Two cable conduits, each 47.5 mm across, run past a robot's shoulder, one outside the other. They slide and sway as the arm moves. Design the guide that keeps them together without chafing them.

It stands on two foot plates that lie on the arm's flat hub face. Each plate is 6 mm thick and has a 10.3 mm hole; the holes are 102.1 mm apart. Measured from the hub face, the conduits need a free opening at least 135 mm high and, at its widest, 115 mm wide. Outward there is no limit.

Allow 50 N at the outermost point, along the conduits. Expect oil mist and coolant splash. 400 a year.

Sliding conduits want a guide with no edges, so I bend it from 10 mm round bright rod, which also fits the plates' holes. A sheet bracket would need its edges covered.

The feet are closer together than the opening should be wide. Each leg therefore rises 12 mm, flares outward by 15° on a 25 mm radius, and returns through a 63 mm bend to a 15 mm straight crown. Inside, the hoop is 2 × 63 + 15 − 10 = 131 mm wide and clears 154 mm above the hub face.

The load of 50 N splits between two legs. At the foot plate each sees 25 × 153 = 3,800 N mm, and 3,800 / 98 = 39 MPa, which S235 bears easily.

The rod's ends fill the plates' holes and are welded from below, so no bead stands where a conduit rubs. Square ends would lie flush with the plates' undersides: a bead there would hold the plates off the hub face, and grinding it flush would leave hardly any weld. Each end therefore has a 2 mm × 45° chamfer; the weld fills that groove and is ground flush. At 2 mm deep round the 10.3 mm hole, it sees 25 × 159 / (π × 5.15² × 2) = 24 MPa. Powder coat follows the welding.

CAD program (FreeCAD, mm):

```python
"""Conduit hoop."""

import math
import FreeCAD as App
import Part
from FreeCAD import Vector

HOOP_ROD, HOOP_LEG, HOOP_KNEE, HOOP_FLARE, HOOP_BEND, HOOP_CROWN = 10, 12, 25, 15, 63, 15
HOOP_FEET = [(45, 33), (-57, 29)]
HOOP_GROOVE = 2  # chamfer on the rod's ends; the weld to the foot plates fills it and is ground flush
HOOP_WIDE = math.dist(*HOOP_FEET)
HOOP_SLANT = ((HOOP_BEND + HOOP_KNEE) * math.cos(math.radians(HOOP_FLARE)) - HOOP_KNEE - (HOOP_WIDE - HOOP_CROWN) / 2) / math.sin(math.radians(HOOP_FLARE))
HOOP_RUNS = [(HOOP_KNEE, HOOP_FLARE, HOOP_SLANT), (HOOP_BEND, -90 - HOOP_FLARE, HOOP_CROWN), (HOOP_BEND, -90 - HOOP_FLARE, HOOP_SLANT), (HOOP_KNEE, HOOP_FLARE, HOOP_LEG)]

point = Vector(0, 0, HOOP_LEG)
direction = Vector(0, 0, 1)
path = [Part.LineSegment(Vector(0, 0, 0), point).toShape()]
for radius, angle, long in HOOP_RUNS:
    # positive angles bend to the left, seen from the front (-Y)
    center = point + Vector(-direction.z, 0, direction.x) * math.copysign(radius, angle)
    half_turn = App.Rotation(Vector(0, -1, 0), angle / 2)
    turn = App.Rotation(Vector(0, -1, 0), angle)
    middle = center + half_turn.multVec(point - center)
    end = center + turn.multVec(point - center)
    path.append(Part.Arc(point, middle, end).toShape())
    direction = turn.multVec(direction)
    point = end + direction * long
    path.append(Part.LineSegment(end, point).toShape())

profile = Part.Wire(Part.makeCircle(HOOP_ROD / 2))
hoop = Part.Wire(path).makePipeShell([profile], True, False)
hoop = hoop.makeChamfer(HOOP_GROOVE, [e for e in hoop.Edges if abs(e.CenterOfMass.z) < 0.01])

result = hoop
Part.show(result)
```
